The pan servo of a camera head needs a mount that keeps its pinion in mesh without play up to 9 N·m at the wheel, and still in mesh at 13. The wheel has 130 teeth and the pinion 20, module 1.

Take the servo shaft as origin, y pointing away from the wheel and heights from the carrying plate's top. The plate is 10 thick, with a 58 × 47 window centred at y = 1.5. It has M5 threads at x = ±36, y = −10. The servo is Ø42 and stands above the window with its face at height 0, shaft down; it has a Ø25 pilot 2 long and M4 threads on a 35 circle. The wheel's top is at −11 and covers the side towards y negative. Above the plate a Ø104 housing stands round the wheel's axis, at y = −75. A finger guard below needs two M3 threads at x = ±23, y = −7.5.

We build 12 heads a year.

Fixed centres would leave play, so the mount turns slightly about one shoulder screw and a spring closes the mesh. It is milled from 6061: a 56 × 45 × 10 seat in the window, and two legs standing on the plate beside the servo.

Both screws lie at y = −10, on the pinion's pitch line, so the driving force doesn't turn the mount. Only the separating force does: 9 / 0.065 × tan 20° = 50 N. A 25 N plunger in the far leg acts at 72 mm from the pivot and the pinion at 36, which gives the same 50 N. Above that the far hole, Ø6.6 round a 6 mm shoulder, lets the pinion lift only about 0.15 mm.

The legs are 24.9 high under 25 mm shoulders, so they stay free to move. Three screws hold the servo; a fourth would lie above the wheel. Their heads are sunk.

The model, in FreeCAD:

```python
"""Pan rocker."""

import FreeCAD as App
import Part
from FreeCAD import Vector
from math import cos, radians, sin

PITCH = {2.5: 0.45, 3: 0.5, 4: 0.7, 5: 0.8, 6: 1, 8: 1.25, 10: 1.5, 12: 1.5, 16: 1}
CLEAR = {2.5: 2.9, 3: 3.4, 4: 4.5, 5: 5.5, 6: 6.6}
SINK = {4: (7.5, 4.5), 5: (9.5, 5.2), 6: (11, 6.5)}  # counterbore and its depth
LEAD = 0.5
MODULE = 1
PAN_SERVO_PILOT_D = 25
PAN_SERVO_PCD = 35
PIVOT_D = 6
PIVOT_L = 25
PIVOT_PLAY = 0.1
ROCKER_HOLE = 6.6
ROCKER_H, ROCKER_TAIL, PLUNGER_Z = PIVOT_L - PIVOT_PLAY, 19, 10
PINION_TEETH = 20
PAN_TEETH = 130
PINION_R = MODULE * PINION_TEETH / 2
PAN_CENTRES = MODULE * (PINION_TEETH + PAN_TEETH) / 2
PLATE_T = 10
GUARD_POSTS = [(67.5, -23), (67.5, 23)]
PAN_SEAT = (56, 45)
PAN_SEAT_OFF = 1.5
PAN_PIVOT_X = 36
PAN_LEG = (20, 31)
Y, Z = Vector(0, 1, 0), Vector(0, 0, 1)
CENTRE = [(0, 0)]


def polar(radius, angle):
    return radius * cos(radians(angle)), radius * sin(radians(angle))


def circle_of(diameter, count, start=0):
    return [polar(diameter / 2, start + 360 * k / count) for k in range(count)]


def level(points, z):
    """Places on a face at height z."""
    return [Vector(x, y, z) for x, y in points]


def pad(point, width, height, radius, z, thickness):
    """A block with rounded upright edges, centred on point."""
    x, y = point
    block = Part.makeBox(width, height, thickness, Vector(x - width / 2, y - height / 2, z))
    upright = [e for e in block.Edges if e.BoundBox.ZLength > thickness / 2]
    return block.makeFillet(radius, upright)


def drill(part, places, diameter, depth, way=Z):
    """Holes from a face that looks along way."""
    for place in places:
        part = part.cut(Part.makeCylinder(diameter / 2, depth, place, way * -1))
    return part


def tap(part, places, size, depth):
    """A blind thread over its core hole."""
    part = drill(part, places, size, depth)
    return drill(part, places, round(size - PITCH[size], 1), depth + 3 * PITCH[size])


def counterbore(part, places, size, depth):
    part = drill(part, places, CLEAR[size], depth)
    return drill(part, places, *SINK[size])


def seat(part, places, diameter, depth, way):
    """A fitted bore with its lead-in."""
    part = drill(part, places, diameter, depth, way)
    for place in places:
        part = part.cut(Part.makeCone(diameter / 2 + LEAD, diameter / 2, LEAD, place, way * -1))
    return part


def pivots(reach):
    """A rocker's two shoulder screws, from its servo's axis. They lie on the mesh's tangent, so the driving force doesn't turn it."""
    return [(side * reach, -PINION_R) for side in (-1, 1)]


def rocker_holes(part, reach, top, plunger_z):
    """It turns on the first screw; the plunger bears on the second, in a hole that lets the pinion lift by 0.15."""
    for point, diameter in zip(pivots(reach), (PIVOT_D, ROCKER_HOLE)):
        part = drill(part, level([point], top), diameter, ROCKER_H)
    plunger = Vector(reach, -PINION_R - ROCKER_TAIL, plunger_z)
    return drill(part, [plunger], 6, 2 * ROCKER_TAIL, Y * -1)


PAN_SERVO_SCREWS = circle_of(PAN_SERVO_PCD, 4)[:3]  # a fourth would lie above the wheel


def make_pan_rocker():
    """The pan servo's seat hangs in the chassis's window on two legs; z along the shaft, y away from the wheel."""
    rocker = pad((0, PAN_SEAT_OFF), *PAN_SEAT, 6, 0, PLATE_T)
    legs = [
        pad((s * (PAN_PIVOT_X - 3), PAN_LEG[1] / 2 - PINION_R - ROCKER_TAIL), *PAN_LEG, 3, -ROCKER_H, ROCKER_H)
        for s in (-1, 1)
    ]
    rocker = rocker.multiFuse(legs).removeSplitter()
    rocker = seat(rocker, level(CENTRE, 0), PAN_SERVO_PILOT_D, PLATE_T, Z * -1)
    rocker = counterbore(rocker, level(PAN_SERVO_SCREWS, PLATE_T), 4, PLATE_T)
    rocker = tap(rocker, level([(y, x - PAN_CENTRES) for x, y in GUARD_POSTS], PLATE_T), 3, 6.5)
    return rocker_holes(rocker, PAN_PIVOT_X, 0, -PLUNGER_Z)


result = make_pan_rocker()
Part.show(result)
```
